We need 200,000 a year of the rear half of a toy robot's gear case, which meets its front half at z = 0 (x across, y above the floor, z forward). Axles of 2 mm end at z = −8.6 at y = 133, 120, 107 and 68, at −6.9 at y = 94 and at −12.4 at y = 159; a 2.5 mm crank shaft ends at −7.6 at y = 81. The gears are 20.7 mm across, with rear faces at z = −6.8 at y = 133 and 2.5 mm further forward at each axle down to 94, and teeth press with up to 24 N. The gear at y = 159 begins at z = −9.6, the hub of the one at 81 at 0.2, and an 11 mm idler at 68 at −7. Upright shafts turn on the centreline, 4 mm up to y = 55 and 2.5 mm from 170 to 183. The case rests on the lower one's collar at y = 38.5, through a 7.2 mm hole in the torso's floor. A 20.1 mm motor stands on z = 0 at y = 146, its shaft reaching 10 mm back. The case passes a 31.6 mm neck bore at y = 123 to 131, and a battery bay at z = −9.8 from y = 68 to 117. The legs' roots come within 11.5 mm of the axis at y = 57. Screws of 2 mm join it to the front half at x = ±15.4, y = 174 and 88, and at x = ±5.7, y = 51. Others join it to bosses that end at z = −2, in the head at x = ±15.4, y = 135 and in the torso at x = ±15.4, y = 77.

The gears only run well if their centres hold, so all the axle holes are formed by one side of one mould. ABS is stiff enough for 24 N and shrinks little.

The case is 25.4 mm wide, narrowing to 18.4 mm between the legs, and 8.8 mm deep with 1.5 mm walls. Its corners lie within 15.5 mm of the axis, inside the neck's 15.8, and the gears clear its side walls by about 0.8 mm. Where an axle reaches almost to the back face, a small boss outside keeps 1 mm of plastic behind it and still clears the battery bay. Behind the motor's shaft and the top gear the wall bulges to 11.9 mm.

Bosses of 4.4 mm stop 0.15 mm short of each gear and set its place. Half-round bores in cross webs, and in a 7 mm nose that reaches down to the collar, carry the upright shafts with 0.12 mm of play. The motor stands on two ribs, and four more centre its can. Ears on the flanks take the screws to the front half, the head and the torso, except the front half's lowest two, which go into bosses inside the foot.

CAD program (build123d, mm):

```python
"""Gearbox back. The lines under side == FRONT, and the sizes and functions that only they use, belong to the front half and play no part here."""

import math
from build123d import *

FRONT, BACK = 1, -1
CUT = Mode.SUBTRACT
KEEP = Mode.INTERSECT
THIN_WALL = 1.5
RIB = 1.2
DRAFT, BORE_DRAFT = 1, 0.8  # degrees
GAP, PLAY = 0.1, 0.3  # round a trapped piece; between pieces that move
PILOT, CLEAR, WELL = 1.6, 2.2, 4.2
BOSS, WELL_BOSS, SPIGOT, SPIGOT_H, SEAT = 4.4, 6.6, 3.6, 1, 2.5
SLEEVE_SEAT = 2.5
CONE_TOP = 38.3
NOSE_D, NOSE_Y = 7, CONE_TOP + 2 * GAP
PEDESTAL_D = 4
PROP_Y = 200.5
STEM_L = 12.5
RING_D = 7
RING_L = 3
RING_FLANGE = 1
RING_Y = PROP_Y - STEM_L - RING_FLANGE - RING_L
MODULE = 0.5
PINION = 12
WHEEL = 40
SMALL_PINION = 10
IDLER = 20
FACE, LAYER, PINION_L, SMALL_PINION_L, STAGES = 2, 2.5, 4.1, 2.9, 4
AXLE_D, SHAFT_D, AXLE_BOSS = 2, 2.5, 4.4
RUN_FIT, END_FLOAT = 0.12, 0.15  # greased; in a bore, and at each end of a gear
STAGE_STEP = MODULE * (PINION + WHEEL) / 2
MOTOR_Y = 146
GEAR_Y = [MOTOR_Y - STAGE_STEP * (k + 1) for k in range(STAGES)]
GEAR_Z = [-6.8 + LAYER * k for k in range(STAGES + 1)]  # back of each wheel, the crank wheel last
CRANK_Y = GEAR_Y[-1] - STAGE_STEP
IDLER_Y, TOP_GEAR_Y, TOP_GEAR_Z = CRANK_Y - STAGE_STEP, MOTOR_Y + STAGE_STEP, -9.6
CROWN_ROOT = 0.65
CROWN_TIP = 0.4
CROWN_T = 1.5
SPIN_CROWN_Y, PROP_CROWN_Y = IDLER_Y - MODULE * IDLER / 2 - CROWN_ROOT, TOP_GEAR_Y + MODULE * SMALL_PINION / 2 + CROWN_ROOT
SPIN_HUB_L = 5.5
CLUTCH_SPRING_D = 5.8
CLUTCH_L = 3.8
COLLAR_D = 8.4
COLLAR_L = 2.6
CLUTCH_COLLAR_Y = PROP_CROWN_Y + CROWN_T + CLUTCH_L
MOTOR_D = 20.1
MOTOR_FLATS = 15.1
MOTOR_L = 25
MOTOR_REAR_BOSS = (10, 2.3)
MOTOR_BLOCK = (8.5, 1.4)
CRADLE_X, CRADLE_Y, CRADLE_H = 8.2, 4.8, 2.5  # four ribs that centre the can at the pinion's end
BOX_X, BOX_Z, BOX_TOP, BOX_WAIST, BOX_FOOT_X, BOX_FOOT, BULGE_Z = 12.7, 8.8, RING_Y - 0.5, (73, 66), 9.2, 47.5, 11.9
JOURNAL_L, CROWN_RELIEF = 2.2, 0.5  # of the upright shafts' bearings; in the wall beside the propeller's crown gear
BOX_FLOOR = BOX_Z - THIN_WALL
SHORT_AXLE = 16
LONG_AXLE = 20
AXLE_Z = -8.6
AXLES = [*((y, AXLE_Z, SHORT_AXLE) for y in GEAR_Y[:-1]), (GEAR_Y[-1], -6.9, SHORT_AXLE), (IDLER_Y, AXLE_Z, LONG_AXLE), (TOP_GEAR_Y, -12.4, LONG_AXLE)]  # height, back end, length
CRANK_SHAFT_Z = -7.6
CRANK_WHEEL_T = 3.6
IDLER_Z = (-7, 2.9, 6.8)
LUG_X, LUG_T, LUG_D = 15.4, 2, 5.4
BOX_LUGS = [(s * LUG_X, y) for y in (174, 88) for s in (1, -1)]
BOX_FOOT_SCREWS = [(s * 5.7, 51) for s in (1, -1)]
HEAD_MOUNTS, TORSO_MOUNTS = ([(s * LUG_X, y) for s in (1, -1)] for y in (135, 77))
LEAD_LUGS, LEAD_SLIT = [(s * 19.5, 98) for s in (1, -1)], 1.1
COMB_Y, COMB_W, COMB_Z, COMB_NOTCH, COMB_WAYS = 125.5, 15.4, 13.6, (2.6, 1.5), (-4.8, 0, 4.8)  # holds the leads off the yoke; the neck shuts them in
GUIDE_D = 8
GUIDE_Y = 104.5
SOCKET_Z = 18
LED_Z = 17
LED_FLANGE = 5.8
EYE_LEDS, EYE_LED_Z, CHEST_LED_Y = [(s * 20, 159) for s in (1, -1)], 2.5, 97  # a lamp behind the middle of each eye
YOKE_Z = BOX_Z + 0.2
YOKE_T = 2
YOKE_W = 29.2
YOKE_FACE = YOKE_Z + YOKE_T
KEEPER_D, KEEPER_L = 10.6, 2.2
SOUND_BOARD_T = 1.2
SOUND_BOARD_HOLE = 4.5
SOUND_BOARD_Z = YOKE_FACE + PLAY + KEEPER_L
WIPER_BOARD_Z = 11.5
WIPER_SCREWS = [(s * 6.8, 176.8) for s in (1, -1)]
WIPER_W = 2
WIPER_TRACKS = [(RING_D, RING_Y + RING_L / 2), (SHAFT_D, 176.8)]  # diameter and height: the ring, and the shaft between its bearings


def level(z):
    return Plane.XY.offset(z)


def peg(at, d, z0, z1, draft=0.0):
    """A round post or hole along z. It is d across at z0 and widens toward z1 by the draft."""
    plane, length = Plane((*at, z0), x_dir=(0.6, 0.8, 0), z_dir=(0, 0, z1 - z0)), abs(z1 - z0)
    if draft:
        return Solid.make_cone(d / 2, d / 2 + length * math.tan(math.radians(draft)), length, plane)
    return Solid.make_cylinder(d / 2, length, plane)


def upright(d, y0, y1):
    """A round bar or bore on the robot's vertical axis."""
    return Solid.make_cylinder(d / 2, y1 - y0, Plane((0, y0, 0), x_dir=(1, 0, 0), z_dir=(0, 1, 0)))


def outline(corners, inset=0.0, drawn=0.0, z=lambda y: 0.0):
    """A closed line through rounded corners (x, y, radius, crest), anticlockwise. Each edge moves in by inset and by its crest times drawn."""
    points = [Vector(c[0], c[1]) for c in corners]
    ways = [(b - a).normalized() for a, b in zip(points, points[1:] + points[:1])]
    moves = [inset + drawn * (c[3] if drawn else 0) for c in corners]
    points = [p + (ways[k] * moves[k - 1] - ways[k - 1] * moves[k]) / ways[k - 1].cross(ways[k]).Z for k, p in enumerate(points)]
    arcs = []
    for k, p in enumerate(points):
        half = math.radians(ways[k - 1].get_angle(ways[k])) / 2
        room = min((p - points[k - 1]).length, (p - points[(k + 1) % len(points)]).length)
        reach = min(max(corners[k][2] - inset, 0.5) * math.tan(half), 0.45 * room)
        middle = p + (ways[k] - ways[k - 1]).normalized() * reach * math.tan(half / 2)
        arcs.append([Vector(q.X, q.Y, z(q.Y)) for q in (p - ways[k - 1] * reach, middle, p + ways[k] * reach)])
    return Wire([e for a, b in zip(arcs, arcs[1:] + arcs[:1]) for e in (Edge.make_three_point_arc(*a), Edge.make_line(a[2], b[0]))])


def box_corners(x0, x1, y0, y1, radius=0.5):
    return [(x0, y0, radius), (x1, y0, radius), (x1, y1, radius), (x0, y1, radius)]


def prism(corners, z0, z1, draft=0.0, inset=0.0):
    """Rounded corners extruded from z0 to z1, narrowing toward z1 by the draft."""
    with BuildPart() as part:
        with BuildSketch(level(z0)):
            add(Face(outline(corners, inset)))
        extrude(amount=abs(z1 - z0), dir=(0, 0, math.copysign(1, z1 - z0)), taper=draft)
    return part.part


def block(x0, x1, y0, y1, z0, z1, draft=0.0):
    """A rib or pocket with square corners from z0 to z1, narrowing toward z1 by the draft."""
    length, lean = abs(z1 - z0), abs(z1 - z0) * math.tan(math.radians(draft))
    way = math.copysign(1, z1 - z0)
    plane = Plane((x0, y1 if way > 0 else y0, z0), x_dir=(1, 0, 0), z_dir=(0, -way, 0))
    return Solid.make_wedge(x1 - x0, length, y1 - y0, lean, lean, x1 - x0 - lean, y1 - y0 - lean, plane)


def flipped(corners):
    """The same corners on the other side of the robot."""
    return [(-c[0], *c[1:]) for c in reversed(corners)]


def bosses(spots, side, reach, heads=BACK):
    """Screw bosses from the seam to the wall: wide ones round the wells on the side of the heads, slim ones on the other."""
    return [peg(at, WELL_BOSS if side == heads else BOSS, 0, side * reach, BORE_DRAFT) for at in spots]


def pilot(at, z0, z1):
    return peg(at, PILOT, z0, z1, -BORE_DRAFT)


def screw_seats(spots, side, depths, heads=BACK):
    """In the part being built: socket, seat and well on the side of the screws' heads; spigot and pilot hole on the other."""
    if side == heads:
        add([peg(at, SPIGOT + 2 * GAP, 0, side * SPIGOT_H) for at in spots], mode=CUT)
        add([peg(at, WELL, side * SEAT, side * 45, BORE_DRAFT) for at in spots], mode=CUT)
        add([peg(at, CLEAR, 0, side * (SEAT + 1)) for at in spots], mode=CUT)
    else:
        add([peg(at, SPIGOT, 0, heads * SPIGOT_H, -12) for at in spots])  # tapered to lead in
        add([pilot(at, heads * SPIGOT_H, side * depth) for at, depth in zip(spots, depths)], mode=CUT)


def half_space(side):
    return block(-120, 120, -120, 240, 0, side * 60)


SPIN_HUB_Y = SPIN_CROWN_Y - CROWN_T - SPIN_HUB_L


def motor_outline(grown):
    with BuildSketch() as can:
        Circle(MOTOR_D / 2 + grown)
        Rectangle(2 * MOTOR_D, MOTOR_FLATS + 2 * grown, mode=KEEP)
    return can.sketch


def motor_block_way():
    """The slot in the motor's cup through which its terminals show."""
    return block(-MOTOR_BLOCK[0] / 2 - 0.5, MOTOR_BLOCK[0] / 2 + 0.5, MOTOR_Y - MOTOR_FLATS / 2 - 2.2, MOTOR_Y - 5, BOX_FLOOR - 0.5, MOTOR_L + GAP, BORE_DRAFT)


def lug(at, height, draft=0.0):
    """An ear on the gearbox's flank, from the seam up."""
    x, y = at
    return prism(box_corners(*sorted(math.copysign(reach, x) for reach in (BOX_X - 1.9, abs(x) + LUG_D / 2)), y - LUG_D / 2, y + LUG_D / 2, 2.4), 0, height, draft)


def motor_cradle():
    with BuildPart() as cradle:
        for y in (MOTOR_Y - CRADLE_Y, MOTOR_Y + CRADLE_Y):
            add(block(CRADLE_X, BOX_X - 1, y - 0.8, y + 0.8, -BOX_FLOOR - GAP, 0, BORE_DRAFT))
            add(block(CRADLE_X + PLAY, BOX_X - THIN_WALL - 0.2, y - 0.65, y + 0.65, 0, CRADLE_H))
        mirror(about=Plane.YZ)
        add(peg((0, MOTOR_Y), MOTOR_D + GAP, 0, CRADLE_H), mode=CUT)
    return cradle.part


def wiper_window():
    """Where the shaft's wiper reaches in between the two bearings."""
    y, half = WIPER_TRACKS[1][1], WIPER_W / 2 + 0.7
    return block(-0.6, 4.2, y - half, y + half, BOX_FLOOR - GAP, BOX_Z + GAP)


def lead_comb():
    wide, deep = COMB_NOTCH
    with BuildPart() as comb:
        add(block(-COMB_W / 2, COMB_W / 2, COMB_Y - 0.8, COMB_Y + 0.8, BOX_Z - GAP, COMB_Z, BORE_DRAFT))
        add([block(x - wide / 2, x + wide / 2, COMB_Y - 2, COMB_Y + 2, COMB_Z, COMB_Z - deep, DRAFT) for x in COMB_WAYS], mode=CUT)
    return comb.part


def board_stops():
    """Two posts under the sound board's corners, which keep it from turning on its screw."""
    near, edge = YOKE_W / 2 + 0.4, GUIDE_Y - SOUND_BOARD_HOLE
    return [block(*sorted((s * near, s * (near + 2.3))), edge - 2.8, edge + GAP / 2, 0, SOUND_BOARD_Z + SOUND_BOARD_T, BORE_DRAFT) for s in (1, -1)]


def chest_socket():
    """The chest lamp's post stands above the reach of the sprung hairpin. It is flat on top, where the yoke's keeper sits close above and the lamp's wires leave."""
    flat = GUIDE_Y - KEEPER_D / 2 - 2 * GAP
    with BuildPart() as socket:
        add(peg((0, CHEST_LED_Y), GUIDE_D, BOX_FLOOR, SOCKET_Z, -BORE_DRAFT))
        add(block(-GUIDE_D, GUIDE_D, CHEST_LED_Y - GUIDE_D, flat, BOX_FLOOR, SOCKET_Z, BORE_DRAFT), mode=KEEP)
        add(peg((0, GEAR_Y[-1]), AXLE_BOSS, BOX_FLOOR, YOKE_FACE, -BORE_DRAFT))  # over the end of the last gear's axle
    return socket.part


side = BACK

half = [(BOX_FOOT_X, BOX_FOOT, 3.5), (BOX_FOOT_X, BOX_WAIST[1], 3), (BOX_X, BOX_WAIST[0], 3), (BOX_X, BOX_TOP, 2)]
spine, floor, screws = half + flipped(half), side * BOX_FLOOR, BOX_LUGS + BOX_FOOT_SCREWS
collar_top, hub_foot = CLUTCH_COLLAR_Y + COLLAR_L + END_FLOAT, SPIN_HUB_Y - GAP
faces = {y: (z, z + FACE + PINION_L) for y, z in zip(GEAR_Y, GEAR_Z)} | {IDLER_Y: IDLER_Z[::2], CRANK_Y: (GEAR_Z[-1] - 3, GEAR_Z[-1] + CRANK_WHEEL_T)}
bulge = [(TOP_GEAR_Y, 2 * (BOX_X - THIN_WALL - PLAY)), (MOTOR_Y, 8.4)]  # deeper behind the motor
with BuildPart() as room:
    add(prism(spine, 0, floor, DRAFT, THIN_WALL))
    for y in (hub_foot - JOURNAL_L, collar_top, BOX_TOP - JOURNAL_L - 0.5):  # upper bearing of the pedestal's shaft, and both of the propeller's
        add(block(-BOX_X, BOX_X, y, y + JOURNAL_L, floor, 0, BORE_DRAFT), mode=CUT)
    add(bosses(BOX_FOOT_SCREWS, side, BOX_Z, FRONT), mode=CUT)
    if side == FRONT:
        cheek = COLLAR_D / 2 + 0.4  # ledge under the clutch collar, and its cheeks
        add(block(-cheek - 1.7, cheek + 1.7, CLUTCH_COLLAR_Y - THIN_WALL, CLUTCH_COLLAR_Y + GAP / 2, floor, 0, BORE_DRAFT), mode=CUT)
        add([block(*sorted((s * cheek, s * (cheek + 1.7))), CLUTCH_COLLAR_Y - THIN_WALL, collar_top + 1, floor, 0, BORE_DRAFT) for s in (1, -1)], mode=CUT)
        add(upright(CLUTCH_SPRING_D + 0.6, CLUTCH_COLLAR_Y - 2, CLUTCH_COLLAR_Y + 1))
        add([peg(at, BOSS, WIPER_BOARD_Z - 6.6, floor, BORE_DRAFT) for at in WIPER_SCREWS], mode=CUT)
        add(peg((0, TOP_GEAR_Y), 3.9, 3.6, floor, DRAFT), mode=CUT)
        add(block(-4, 4, PROP_CROWN_Y - CROWN_ROOT - CROWN_TIP - CROWN_RELIEF, PROP_CROWN_Y + CROWN_T + CROWN_RELIEF, 3, floor + CROWN_RELIEF, BORE_DRAFT))  # room for the crown gear
        add(Pos(0, MOTOR_Y, MOTOR_L + GAP) * Solid.extrude_taper(motor_outline(0.05).face(), (0, 0, -MOTOR_L), -BORE_DRAFT))
    else:
        add([peg((0, y), d, floor, THIN_WALL - BULGE_Z, -DRAFT) for y, d in bulge])
        add(peg((0, TOP_GEAR_Y), AXLE_BOSS, TOP_GEAR_Z - END_FLOAT, -BULGE_Z), mode=CUT)
        add([block(*sorted((s * 4.6, s * BOX_X)), MOTOR_Y - 0.75, MOTOR_Y + 0.75, floor, 0, BORE_DRAFT) for s in (1, -1)], mode=CUT)  # ribs on which the motor stands
with BuildPart() as box:
    add(prism(spine, 0, side * BOX_Z, DRAFT))
    fillet(box.edges().group_by(Axis.Z)[-1 if side == FRONT else 0], 0.8)
    add(upright(NOSE_D, NOSE_Y, BOX_FOOT + 1))
    add([lug(at, SEAT if side == FRONT else -6.6, DRAFT) for at in BOX_LUGS])
    if side == FRONT:
        with BuildSketch(level(BOX_FLOOR)):  # the motor's cup
            with Locations((0, MOTOR_Y)):
                add(motor_outline(THIN_WALL + 0.1))
        extrude(amount=MOTOR_L + GAP + RIB - BOX_FLOOR, taper=BORE_DRAFT)
        add([peg((0, y), GUIDE_D, top, BOX_FLOOR, BORE_DRAFT) for y, top in ((IDLER_Y, AXLE_Z + LONG_AXLE + 1.2), (CRANK_Y, YOKE_FACE + 0.2), (GUIDE_Y, YOKE_FACE + PLAY))])
        add(peg((0, GUIDE_Y), BOSS, YOKE_FACE, SOUND_BOARD_Z, -BORE_DRAFT))
        add(chest_socket())
        add([peg(at, GUIDE_D + 0.4, 0, EYE_LED_Z + 1, -DRAFT) for at in EYE_LEDS])
        add([peg(at, BOSS, WIPER_BOARD_Z, BOX_FLOOR, BORE_DRAFT) for at in WIPER_SCREWS])
        add([lug(at, SEAT, DRAFT) for at in LEAD_LUGS] + [lug(at, LUG_T, DRAFT) for at in EYE_LEDS])
        add([lead_comb(), *board_stops()])
    else:
        add([peg((0, y), d + 2 * THIN_WALL, floor, -BULGE_Z, -DRAFT) for y, d in bulge])
        add([peg((0, y), AXLE_BOSS, floor, z - 1.1) for y, z, _ in AXLES if z - 1.1 < -BOX_Z])
        add([lug(at, -LUG_T) for at in HEAD_MOUNTS + TORSO_MOUNTS])
    add(half_space(side), mode=KEEP)
    add(room.part, mode=CUT)
    add([peg((0, y), AXLE_BOSS, ends[side > 0] + side * END_FLOAT, floor + side * GAP, BORE_DRAFT) for y, ends in faces.items()])  # bosses that place the gears
    add([peg((0, y), AXLE_D + GAP / 2, z + length + GAP if side == FRONT else z - GAP, -2 * side, BORE_DRAFT) for y, z, length in AXLES], mode=CUT)
    add(peg((0, CRANK_Y), SHAFT_D + RUN_FIT, YOKE_FACE + PLAY if side == FRONT else CRANK_SHAFT_Z - 0.2, -2 * side, BORE_DRAFT), mode=CUT)
    add([upright(PEDESTAL_D + RUN_FIT, CONE_TOP, hub_foot + 1), upright(SHAFT_D + RUN_FIT, collar_top - 1, BOX_TOP + 1)], mode=CUT)
    screw_seats(screws, side, [5.5] * len(screws), FRONT)
    if side == FRONT:
        add(block(-1.3, 1.3, TOP_GEAR_Y - 2.7, TOP_GEAR_Y - 1.2, floor, TOP_GEAR_Z + FACE + SMALL_PINION_L + END_FLOAT, BORE_DRAFT))  # finger that places the propeller gear
        add([motor_block_way(), peg((0, MOTOR_Y), MOTOR_REAR_BOSS[0] + 2 * GAP, MOTOR_L - 1, MOTOR_L + 3)], mode=CUT)
        add([pilot(at, WIPER_BOARD_Z, WIPER_BOARD_Z - 5.6) for at in WIPER_SCREWS] + [pilot((0, GUIDE_Y), SOUND_BOARD_Z, SOUND_BOARD_Z - 5.5)], mode=CUT)
        for at, seat, floor_z in (((0, CHEST_LED_Y), LED_Z, YOKE_FACE), *((at, EYE_LED_Z, 0) for at in EYE_LEDS)):  # the lamps' sockets
            add([peg(at, LED_FLANGE + GAP, seat, seat + 1), peg(at, 3.6, floor_z, seat, BORE_DRAFT)], mode=CUT)
        add(block(-1.25, 1.25, CHEST_LED_Y, CHEST_LED_Y + LED_FLANGE / 2, SOCKET_Z, YOKE_FACE, BORE_DRAFT), mode=CUT)  # way for the lamp's wires
        add(wiper_window(), mode=CUT)
        for x, y in LEAD_LUGS:  # the hand's leads are laid in through a slit, and their sleeve is pushed into its seat
            add([peg((x, y), SLEEVE_SEAT, 0, SEAT), block(*sorted((x, x + math.copysign(LUG_D, x))), y - LEAD_SLIT / 2, y + LEAD_SLIT / 2, 0, SEAT)], mode=CUT)
    else:
        add(motor_cradle())
        add([peg(at, CLEAR, 0, -LUG_T) for at in HEAD_MOUNTS + TORSO_MOUNTS], mode=CUT)

result = box.part
```
